The underside of a walking toy's right foot. In mm: x forward from the ankle, y outward, z down from the joint with the boot.

- Boot outline: x −40.5 to 60.5, y −26 to 28.7, corners rounded. Floor at z 10.5.
- A wheel at x 42 and a roller at x −25.5, each 16 across and 18 wide, on axles 2 × 27 at z 2.5. A pawl has a like axle at x 30.5. All are laid in from above, and the boot presses on the axles from above with the robot's weight.
- Boot bosses, 5.5 with 4.4 spigots, end at z −18 at (−11.5, ±12.5) and z −10 at (23.3, 0). Screws 2.6 × 8 come from below.
- The robot weighs 7 N, its centre of gravity 150 above the floor over the ankle. It must not tip back on a 10° slope.
- 100,000 a year.

Because the boot puts the weight straight on the axles, this piece only has to keep them in place. Each axle drops into two open slots, 2.2 mm wide, in ribs beside the wheel, and the boot closes them. No axle has to be threaded through a hole, and an ABS moulding needs no slides.

The slope asks for more. 10° moves the line of weight 26 mm back, past the roller at 25.5 mm. A skid across the heel, 38 to 40 mm behind the ankle, catches it with the line at about 33 mm. It hangs 0.6 mm off the floor, so it doesn't drag on the level.

The bottom lies at z 9, 1.5 mm clear, with windows of 13.6 × 18.4 mm for wheel and roller. Columns 8.2 mm across rise to the boot's bosses, take their spigots and sink the screw heads. The rim stands 1.4 mm out beyond the boot. Side walls are 2 mm and the bottom 1.5 mm.

Ten spots would be too thick beside those walls if they were left solid: they would sink and cool slowly. Under their slots the six axle ribs would be blocks of 4.8 × 5.5 mm, and the four lugs on the outer side would be 4 to 5 mm through. So each rib has a pocket of 2 × 2.7 mm in its middle, from below up to z 5, which leaves about 1.4 mm round it and under the slot. Each lug has one 4 mm across on its centre, from the joint down to z 7, which leaves about 2 mm outside it.

The model, in CadQuery:

```python
"""Sole right, modelled upside down: z points to the floor, and "up" in the comments below means +z."""

import math
import cadquery as cq


def oblong(x0, x1, y0, y1, radius=0):
    return [(x0, y0, radius), (x1, y0, radius), (x1, y1, radius), (x0, y1, radius)]


WALL = 1.5
DRAFT, FINE = 1, 0.6  # degrees on walls; on ribs, bosses and pins
TALL = 70  # higher than any shell
PLAY = 0.1  # a side, between mouldings
LEAD = 0.3  # the lead-in chamfer of a peg or bore
CLEAR = 2.8
WELL = 5.6
COLUMN = 8.2
SEAT = 3
SPIGOT, SPIGOT_H = 4.4, 1.5  # on each boss: it locates the other half
PIN = 2
SOLE_TOP, SOLE_H, SOLE_RIM, SOLE_WALL = 10.5, 9, 1.4, 2
BOOT = [(-40.5, 28.5, 15), (-8, 28.5), (-6, 27), (16, 27), (18, 28.7), (46, 28.7, 30), (60.5, 23, 10), (60.5, -20, 10), (46, -26, 30), (-40.5, -26, 15)]
LUGS, LUG_Y = (-30, -17, 30.5, 46), 28.2
ARCH = (-6.5, 18.5)
SKID, SKID_H = oblong(-40.4, -37.6, -8, 10), 0.9  # under the heel: it catches the robot on a 10 degree slope
FOOT_SCREWS = [(-11.5, -12.5, 18, 16), (-11.5, 12.5, 18, 16), (23.3, 0, 10, 16)]
WHEEL_D, WHEEL_W, WHEEL_X, ROLLER_X, PAWL_X = 16, 18, 42, -25.5, 30.5
AXLE_L = 27


def tan(degrees):
    return math.tan(math.radians(degrees))


def outline(points, z=0, inset=0):
    """A closed wire at height z through corners (x, y) or (x, y, radius), drawn in by inset."""
    spots = [cq.Vector(p[0], p[1], z) for p in points]
    way = math.copysign(1, sum(a.cross(b).z for a, b in zip(spots, spots[1:] + spots[:1])))
    corners = []
    for k, p in enumerate(spots):
        a, b = (p - spots[k - 1]).normalized(), (spots[(k + 1) % len(spots)] - p).normalized()
        turn, along = a.cross(b).z, 1 + a.dot(b)
        p = p + cq.Vector(0, 0, way).cross(a + b) * (inset / along)
        radius = max(points[k][2] - inset * math.copysign(1, turn * way), 0.2) if points[k][2:] and points[k][2] else 0
        reach = radius * abs(turn) / along
        corners.append([p - a * reach, p + (b - a).normalized() * (math.hypot(radius, reach) - radius), p + b * reach] if radius else [p])
    edges = []
    for corner, following in zip(corners, corners[1:] + corners[:1]):
        if corner[1:]:
            edges.append(cq.Edge.makeThreePointArc(*corner))
        edges.append(cq.Edge.makeLine(corner[-1], following[0]))
    return cq.Wire.assembleEdges(edges)


def pad(points, z0, z1, draft=DRAFT, bevel=0, inset=0):
    """An outline extruded from z0 to z1. It narrows upward by draft (widens, if negative); its top edge may have a bevel."""
    levels = [(z0, 0), (z1 - bevel, 0), (z1, bevel)] if bevel else [(z0, 0), (z1, 0)]
    return cq.Solid.makeLoft([outline(points, z, inset + more + (z - z0) * tan(draft)) for z, more in levels], True)


def rib(x0, x1, y0, y1, tip=0):
    """A rib that hangs from a shell's roof down to tip."""
    return pad(oblong(x0, x1, y0, y1), tip, TALL, -FINE)


def post(x, y, d, z0, z1, draft=FINE):
    height = z1 - z0
    if draft:
        solid = cq.Solid.makeCone(d / 2, d / 2 - height * tan(draft), height)
    else:
        solid = cq.Solid.makeCylinder(d / 2, height)
    return solid.moved(cq.Location((x, y, z0), (0, 0, 1), 37))


def stud(x, y, d, z0, z1, blend):
    """A post with a blended top edge."""
    solid = post(x, y, d + 2 * (z1 - z0) * tan(DRAFT), z0, z1, DRAFT)
    return cq.Workplane(obj=solid).faces(">Z").edges().fillet(blend)


def bore(x, y, d, mouth, floor, lead=LEAD):
    """A straight hole with a lead-in at its mouth."""
    way = math.copysign(1, floor - mouth)
    return (
        cq.Workplane("XZ")
        .polyline([
            (0, mouth - way * 0.1),
            (d / 2 + lead + 0.1, mouth - way * 0.1),
            (d / 2, mouth + way * lead),
            (d / 2, floor),
            (0, floor),
        ])
        .close()
        .revolve(360, (0, 0, 0), (0, 1, 0))
        .translate((x, y, 0))
    )


def parting():
    """The core's steel under the parting plane."""
    return cq.Workplane("XY", origin=(0, 0, -60)).box(400, 400, 60, centered=(True, True, False))


def wells(screws):
    """Cut from the skin of the half that the screws go in by."""
    return [s for x, y, low, _ in screws for s in (post(x, y, WELL, SEAT - low, TALL, -FINE), post(x, y, CLEAR, -low - 1, SEAT - low + 1, 0))]


def columns(screws):
    """The walls round those wells, each with a socket for the boss's spigot."""
    return [
        cq.Workplane(obj=post(x, y, COLUMN, -low, TALL, -FINE)).cut(bore(x, y, SPIGOT + 2 * PLAY, -low, SPIGOT_H - low))
        for x, y, low, _ in screws
    ]


def stock():
    """Plastic under the parting plane, from which pockets in the core form the ends of the columns."""
    return cq.Workplane("XY", origin=(0, 0, -55.2)).box(380, 380, 55, centered=(True, True, False))


def saddles():
    """Where the three axles of a foot lie: (x, y) of each end."""
    return [(x, way * (AXLE_L / 2 - 1.7)) for x in (ROLLER_X, PAWL_X, WHEEL_X) for way in (1, -1)]


def sole():
    axle = SOLE_TOP - WHEEL_D / 2

    skin = cq.Workplane(obj=pad(BOOT, -1, SOLE_H, 2, bevel=0.8, inset=-SOLE_RIM))
    for x in LUGS:
        skin = skin.union(stud(x, LUG_Y, 7.6, -1, SOLE_H - 0.2, 0.8))
    skin = (
        skin.union(pad(SKID, SOLE_H - 0.5, SOLE_H + SKID_H, bevel=0.4))
        .union(stock())
        .cut(pad(oblong(*ARCH, -40, 40), 2.4, 20, -3))
    )
    for well in wells(FOOT_SCREWS):
        skin = skin.cut(well)
    for x in (ROLLER_X, WHEEL_X):
        skin = skin.cut(pad(oblong(x - 6.8, x + 6.8, -WHEEL_W / 2 - 0.2, WHEEL_W / 2 + 0.2), SOLE_H - WALL - 0.2, 20, 0))
    for x, y in saddles():  # pockets from the floor's side keep the axle ribs from sinking
        skin = skin.cut(pad(oblong(x - 1, x + 1, math.copysign(WHEEL_W / 2 + 1.8, y), math.copysign(AXLE_L / 2, y)), 5, 20, -FINE))

    core = (
        cq.Workplane(obj=pad(BOOT, -1, SOLE_H - WALL, 2, inset=SOLE_WALL - SOLE_RIM))
        .cut(pad(oblong(*ARCH, -40, 40), 2.4 - WALL, 20, -3, inset=-WALL))
        .union(parting())
    )
    for x in LUGS:  # pockets from the joint do the same for the lugs
        core = core.union(post(x, LUG_Y, 4, -1, 7))
    for column in columns(FOOT_SCREWS):
        core = core.cut(column)
    for x, y in saddles():
        way = math.copysign(1, y)
        core = core.cut(
            rib(x - 2.4, x + 2.4, way * (WHEEL_W / 2 + 0.4), way * (AXLE_L / 2 + 1.4), axle - PIN / 2)
        ).union(
            pad(oblong(x - PIN / 2 - PLAY, x + PIN / 2 + PLAY, way * 8, way * (AXLE_L / 2 + 0.2)), 1, axle + PIN / 2 + PLAY / 2, 0)
        )
    return skin, core


def make_sole_right():
    skin, core = sole()
    return skin.cut(core)


result = make_sole_right()
```
